Rain and standing water must not follow a solar cable into its connector, for 25 years at -40 to +85 °C and on any jacket from 5.5 to 7 mm. The seal sits in the housing's rear recess, 11.6 mm wide and 3.8 mm deep; measured outward from the housing's end, a ring of twelve stiff fingers surrounds it with a bore of 9.6 to 9.8 mm as far as 8.2 mm, and that ring's pilot reaches 1.8 mm back into the recess. A nut bends the fingers in, by nothing at 1 mm and up to 1.3 mm at 8.3 mm. Each year takes 4,000,000 seals.

Two leaks have to be closed, one along the jacket and one round the outside. Silicone stays soft over the whole temperature range, and compression moulding suits a plain round sleeve.

For the outside, a collar 11.8 mm across and 2.5 mm long sits at the bottom of the recess. The pilot leaves it 3.8 - 1.8 = 2.0 mm, so it is squeezed by a fifth.

For the jacket, the bore narrows from 7.3 mm at the ends to a land of 6.2 mm. The wide ends let a 7 mm cable start easily. The land runs from 4.2 to 7.7 mm, toward the finger tips where they close most. Its wall is 1.7 mm. On a 5.5 mm jacket the fingers first take up a gap of 0.35 mm, then squeeze it by nearly a third. The mould parts at the collar's shoulder and behind the land, so no flash lies on the sealing land.

The part in CadQuery (millimetres):

```python
"""Cable seal. Drawn as moulded: the claw ring's pilot squeezes its collar into the housing, and the fingers its land onto the jacket."""

import cadquery as cq

EDGE = 0.2
SEAT_D, SEAT_L = 11.6, 3.8  # recess for the seal's collar and the claw ring's pilot
SEAL_D, SEAL_L, SEAL_COLLAR_D, SEAL_COLLAR_L = 9.6, 8.2, SEAT_D + 0.2, 2.5
SEAL_MOUTH_D, SEAL_BORE_D, LAND_X, LAND_END_X = 7.3, 6.2, 4.2, 7.7


def turned(profile):
    """The solid of revolution of (x, radius) points about X."""
    return cq.Workplane("XY").polyline(profile).close().revolve(360, (0, 0), (1, 0))


shoulder = SEAL_COLLAR_L - SEAT_L

result = turned([(-SEAT_L, SEAL_MOUTH_D / 2), (LAND_X, SEAL_BORE_D / 2), (LAND_END_X, SEAL_BORE_D / 2), (SEAL_L, SEAL_MOUTH_D / 2),
               (SEAL_L, SEAL_D / 2), (shoulder, SEAL_D / 2), (shoulder, SEAL_COLLAR_D / 2),
               (2 * EDGE - SEAT_L, SEAL_COLLAR_D / 2), (-SEAT_L, SEAL_COLLAR_D / 2 - EDGE)])
```
